The robot's head is a box that opens upward, so that its tilt drive can be fitted and serviced. Design what closes it.

From the middle of the box's upper face: the box is 116 wide (x) and 124 long (y), with 14 mm corners. Its opening is 94 × 102. M3 threads, 7 deep, stand at (±49, ±53) and (±26, ±56). Everything inside stays below the upper face.

This is close to the top of the robot, 980 mm up, where every gram makes it easier to tip. People will lean on it with some 100 N, and will put cups down on it if they can. It is wiped with wet cloths and seen by the public. We need 200 a year; there is no money for a mould or a casting tool.

A milled aluminium lid needs no tool and takes the same white powder coat as a metal box. It covers the full 116 × 124 with the box's 14 mm corners, and is 11 mm high.

Above a 2 mm upright edge all four sides slope in at 30 degrees, so water runs off and there is less flat top for a cup. One 120 degree cutter makes every slope.

A pocket of 74 × 82, 8 deep, is milled from below. It takes out about 130 g where weight hurts most, and leaves a 3 mm roof. Leaning on it with 100 N bends a strip 74 wide across the pocket with 100 × 74/4 = 1.9 Nm, which is 17 MPa.

The eight screws stand in the slopes. Each has a 6 mm bore down to a flat seat, 2.5 mm above the joint, so the heads bear squarely.

The model, in CadQuery:

```python
"""Lid."""

import cadquery as cq

HOUSING = (116, 124, 81)
HOUSING_R = 14
LID_H, LID_LAND, LID_SLOPE, LID_SEAT = 11, 2, 30, 2.5
LID_ROOM = (74, 82, 10.5)
CLEAR = {2.5: 2.9, 3: 3.4, 4: 4.5, 5: 5.5, 6: 6.6, 8: 9}


def four(x, y):
    return [(-x, -y), (x, -y), (-x, y), (x, y)]


LID_SCREW_XY = four(49, 53) + four(26, 56)


def slab(w, l, r, h):
    return cq.Workplane("XY").rect(w, l).extrude(h).edges("|Z").fillet(r)


def make_lid():
    w, l, _ = HOUSING
    return (
        cq.Workplane("XY")
        .rect(w, l)
        .extrude(LID_LAND)
        .faces(">Z")
        .workplane()
        .rect(w, l)
        .extrude(LID_H - LID_LAND, taper=90 - LID_SLOPE)
        .intersect(slab(w, l, HOUSING_R, LID_H))
        .cut(slab(*LID_ROOM, LID_H - 3))
        .faces(">Z")
        .workplane(origin=(0, 0, LID_H))
        .pushPoints(LID_SCREW_XY)
        .cboreHole(CLEAR[3], 6, LID_H - LID_SEAT)
    )


result = make_lid()
```
